Under each rotor pod of a toy quadcopter the housing is open, and this part closes it. Take x from the rotor's axis toward the fuselage and z from the seam. The opening is the outline round two circles, 20.1 mm in radius at x 0 and 10.4 mm at x 26. Two 2 mm screws come up from below: one 16 mm long at x -18.2, which also secures the rotor guard, and one 8 mm long at x 33. The carrier that holds the motor meets the cup at both: its foot, 1.4 mm thick, is clamped between cup and housing at the first screw, whose thread in the housing starts above it, and its boss, which ends at the seam, takes the second. A motor 20.4 mm across along x and 15.4 mm over the two flats that face the sides, centred at x 17.6, hangs down to z -12 and sheds about 6 W into air that enters through the dome above. A lamp board, 13 x 12 x 0.8 mm with one 1.7 mm screw, has to sit inside, face down, and be seen from outside. The owner takes the part off to change the motor; 240,000 are needed a year.

The cup has to let heat and light out while covering the motor, so its flanks and floor are pierced. Three leaning windows on each flank, 4.6 mm wide and 6.4 mm high, give about 175 mm² in all, and three slots in the floor add to that. Air drawn from the dome passes the motor and leaves here, and the lamp shines through the same openings.

It is moulded in ABS. The inside floor lies at z -15, which leaves 3 mm under the motor. From a flange that covers the housing's edge, the body narrows quickly to a slim bowl round the motor.

A thin lip on each side rises 1.2 mm into the housing and locates the cup before the screws go in. The heads of both screws seat 1.4 mm under the seam, so the standard lengths reach their threads. The one at x 33 lies up a deep well in the bowl's end; the one at x -18.2 stands outside the bowl, in a recess less than 2 mm deep under the flange. A short boss and two rests carry the lamp board. The flank windows need a slide on each side of the mould.

The part in CadQuery (millimetres):

```python
"""Pod cup. Here z counts from 11 mm above the seam, which so lies at z -11."""

import math
import cadquery as cq

THIN = 1
DRAFT = 0.75
CLEAR = 2.3
WELL = 4.4
SMALL_PILOT = 1.35
POD_SEAM = -11
POD_ROOM = (20.1, 0, 10.4, 26)  # the opening underneath: radius and centre of its two ends
COLUMN_X = -18.2
CUP_FLOOR, CUP_SCREW_X, CUP_SEAT = -27, 33, -12.4
CUP_OUTSIDE = [(POD_SEAM, 21, 0, 11.4, 26), (-12, 20.95, 0, 11.35, 26), (-13.5, 17.6, 0, 11, 25.5), (-14.6, 14.6, 0.8, 10.9, 24.6), (-26, 10, 2.2, 9.6, 19.2), (CUP_FLOOR, 9, 2.2, 8.6, 19.2)]
CUP_INSIDE = [(POD_SEAM + 2, 17, 0, 9.8, 25.6), (-12, 16.4, 0, 9.7, 25.4), (-13.8, 13.5, 0.8, 9.7, 24.7), (CUP_FLOOR + THIN, 8.8, 2.2, 8.4, 19.2)]
CUP_VENTS, CUP_VENT_W, CUP_VENT_Z, CUP_VENT_LEAN = (2, 9.5, 17), 4.6, (-23.6, -17.2), 1.8
CUP_SLOTS, CUP_SLOT_W, CUP_SLOT_L = (2.5, 10.5, 18.5), 4, 8
LAMP_T = 0.8
LAMP_Z = -20
LAMP_SCREW_X = -3


def tan(degrees):
    return math.tan(math.radians(degrees))


def polar(r, degrees, z=0):
    return cq.Vector(r * math.cos(math.radians(degrees)), r * math.sin(math.radians(degrees)), z)


def peg(d, z0, z1, at=(0, 0), draft=DRAFT):
    """A round boss or core pin, d across at z0, that narrows toward z1."""
    start, way, high = cq.Vector(*at, z0), cq.Vector(0, 0, z1 - z0), abs(z1 - z0)
    if draft:
        solid = cq.Solid.makeCone(d / 2, d / 2 - high * tan(draft), high, start, way)
    else:
        solid = cq.Solid.makeCylinder(d / 2, high, start, way)
    return cq.Workplane(obj=solid)


def hole(d, z0, z1, at=(0, 0)):
    return peg(d, z0, z1, at, 0)


def inset(points, by):
    """An anticlockwise polygon with every side moved inward."""
    corners, out = [cq.Vector(*p) for p in points], []
    for a, b, c in zip(corners[-1:] + corners, corners, corners[1:] + corners[:1]):
        n, m = (cq.Vector(-v.y, v.x, 0).normalized() for v in (b - a, c - b))
        moved = b + (n + m) * (by / (1 + n.dot(m)))
        out.append((moved.x, moved.y))
    return out


def slab(points, z0, z1, draft=DRAFT):
    """A prism with this anticlockwise outline at z0, that narrows toward z1."""
    ends = ((points, z0), (inset(points, abs(z1 - z0) * tan(draft)), z1))
    wires = [cq.Wire.makePolygon([cq.Vector(*p, z) for p in outline], close=True) for outline, z in ends]
    return cq.Workplane(obj=cq.Solid.makeLoft(wires, True))


def pad(x0, x1, y0, y1, z0, z1, draft=DRAFT):
    (x0, x1), (y0, y1) = sorted((x0, x1)), sorted((y0, y1))
    return slab([(x0, y0), (x1, y0), (x1, y1), (x0, y1)], z0, z1, draft)


def egg(z, r0, x0, r1, x1):
    """The outline round two circles on the x axis."""
    a = math.degrees(math.acos((r0 - r1) / (x1 - x0)))
    big, small = (lambda t: cq.Vector(x0, 0, z) + polar(r0, t)), (lambda t: cq.Vector(x1, 0, z) + polar(r1, t))
    return cq.Wire.assembleEdges([
        cq.Edge.makeThreePointArc(big(a), big(180), big(-a)),
        cq.Edge.makeLine(big(-a), small(-a)),
        cq.Edge.makeThreePointArc(small(-a), small(0), small(a)),
        cq.Edge.makeLine(small(a), big(a)),
    ])


def eggs(rows):
    return cq.Workplane(obj=cq.Solid.makeLoft([egg(*row) for row in rows], True))


def cup_wells():
    return [peg(WELL + 0.3, CUP_FLOOR, CUP_SEAT, (x, 0), 0.6) for x in (COLUMN_X, CUP_SCREW_X)]


def cup_vents():
    """Three leaning windows in the flank on -y."""
    (low, top), w = CUP_VENT_Z, CUP_VENT_W / 2
    return [
        slab([(x - w, low), (x + w, low), (x + w + CUP_VENT_LEAN, top), (x - w + CUP_VENT_LEAN, top)], 7, 50, -1)
        .rotate((0, 0, 0), (1, 0, 0), 90)
        for x in CUP_VENTS
    ]


r0, x0, r1, x1 = POD_ROOM
cup = eggs(CUP_OUTSIDE).cut(eggs(CUP_INSIDE))

lip = [eggs([(z, r0 - less, x0, r1 - less, x1) for z in (POD_SEAM - 0.5, POD_SEAM + 1.2)]) for less in (0.15, 1.15)]
lip_span = cq.Workplane(origin=(-14, -30, -20)).box(24, 60, 20, centered=False)
cup = cup.union(lip[0].cut(lip[1]).intersect(lip_span))  # locates in the housing

within = eggs([(z, r0 - 0.4, x0, r1 - 0.4, x1) for z, r0, x0, r1, x1 in CUP_OUTSIDE])
for x in (COLUMN_X, CUP_SCREW_X):
    cup = cup.union(peg(WELL + 2.4, POD_SEAM, CUP_FLOOR, (x, 0), -0.6).intersect(within))

# boss and rests of the lamp board
cup = cup.union(peg(3.8, CUP_FLOOR + 1, LAMP_Z - LAMP_T, (LAMP_SCREW_X, 0)))
for s in (-1, 1):
    cup = cup.union(pad(LAMP_SCREW_X - 0.6, LAMP_SCREW_X + 0.6, s * 1.5, s * 5.5, CUP_FLOOR + 1, LAMP_Z - LAMP_T))
cup = cup.cut(hole(SMALL_PILOT, LAMP_Z, CUP_FLOOR + 1.1, (LAMP_SCREW_X, 0)))

for tool in [*cup_wells(), *cup_vents(), *(vent.mirror("XZ") for vent in cup_vents())]:
    cup = cup.cut(tool)
for x in (COLUMN_X, CUP_SCREW_X):
    cup = cup.cut(hole(CLEAR, CUP_FLOOR, 0, (x, 0)))

slots = (
    cq.Workplane("XY", origin=(0, 0, CUP_FLOOR))
    .pushPoints([(x, 0) for x in CUP_SLOTS])
    .rect(CUP_SLOT_W, CUP_SLOT_L)
    .extrude(THIN + 0.5)
)
slot_outline = (
    cq.Workplane("XY", origin=(CUP_SLOTS[1], 0, CUP_FLOOR))
    .slot2D(CUP_SLOTS[2] - CUP_SLOTS[0] + CUP_SLOT_W - 0.2, CUP_SLOT_L - 0.2)
    .extrude(THIN + 0.5)
)
cup = cup.cut(slots.intersect(slot_outline))

result = cup
```
